A PVC pipe, 50 mm outside with a 1.8 mm wall, hangs under a drone's 3 mm instrument deck and holds a height sensor near the ground; this part joins its upper end to the deck. The deck has a 30 mm hole on the pipe's axis for the sensor's lead, and a whip aerial, 11 mm thick for its first 16 mm, hangs 42.4 mm from that axis, at 135 degrees counted from the tail. Allow for a knock of 20 N from the side at the bell on the pipe's end, 213 mm below the deck, and for vibration and wet grass. One goes into each aircraft, 50 a year.

The knock puts 20 x 213 mm = 4.3 N m on the joint. A socket 16 mm deep holds the pipe by adhesive over about 2,500 mm². Its bore is 50.4 mm, which leaves room for the glue. A 2 mm lip at the top stops the pipe, and its 40 mm opening clears the lead.

Three ears, 11 mm wide and 11 mm thick, take thread-forming screws through the deck on a 32 mm radius. In the worst direction one screw holds against the far rim, 59 mm away, and sees 4.3 / 0.059 = 73 N.

The ears reach 37.5 mm from the axis and the aerial begins at 36.9 mm, so an ear on its bearing would hit it. I set them at 75, 195 and 315 degrees, which puts the aerial midway between two.

At 50 a year I sinter it in PA12, bore upright so that it stays round.

The model, in build123d:

```python
"""Tube flange."""

import math
from build123d import *

PILOT, PILOT_DEPTH = 2.3, 11  # for 2.9 mm thread-forming screws
LEAD_IN = 0.5
BOND_GAP = 0.4  # on the diameter of a sintered socket
SENSOR_D = 50
FLANGE_T, FLANGE_EAR_R, FLANGE_BEARINGS = 2, 32, (75, 195, 315)
CUT = Mode.SUBTRACT
ON_FLOOR = (Align.CENTER, Align.CENTER, Align.MIN)


def polar(r, angle, centre=(0, 0)):
    return (centre[0] + r * math.cos(math.radians(angle)), centre[1] + r * math.sin(math.radians(angle)))


FLANGE_HOLES = [polar(FLANGE_EAR_R, a) for a in FLANGE_BEARINGS]


def rod(d, start, end, mode=Mode.ADD):
    """A cylinder from one point to another."""
    run = Vector(end) - Vector(start)
    with Locations(Plane(start, z_dir=run).location):
        Cylinder(d / 2, run.length, align=ON_FLOOR, mode=mode)


def posts(d, places, low, high, mode=Mode.ADD):
    """Upright cylinders at several places."""
    with Locations(*[(x, y, low) for x, y in places]):
        Cylinder(d / 2, high - low, align=ON_FLOOR, mode=mode)


def disc(d, low, high, mode=Mode.ADD):
    posts(d, [(0, 0)], low, high, mode)


def socket(d, mouth, floor):
    """A bore with a lead-in at its mouth."""
    rod(d, mouth, floor, CUT)
    with Locations(Plane(mouth, z_dir=Vector(floor) - Vector(mouth)).location):
        Cone(d / 2 + LEAD_IN, d / 2, LEAD_IN, align=ON_FLOOR, mode=CUT)


with BuildPart() as flange:
    disc(SENSOR_D + 5, -18, 0)
    with BuildSketch():
        with PolarLocations(FLANGE_EAR_R / 2, len(FLANGE_BEARINGS), FLANGE_BEARINGS[0]):
            SlotCenterToCenter(FLANGE_EAR_R, 11)
    extrude(amount=-PILOT_DEPTH)
    socket(SENSOR_D + BOND_GAP, (0, 0, -18), (0, 0, -FLANGE_T))
    disc(SENSOR_D - 10, -FLANGE_T, 0, CUT)
    posts(PILOT, FLANGE_HOLES, -PILOT_DEPTH, 0, CUT)

result = flange.part
```
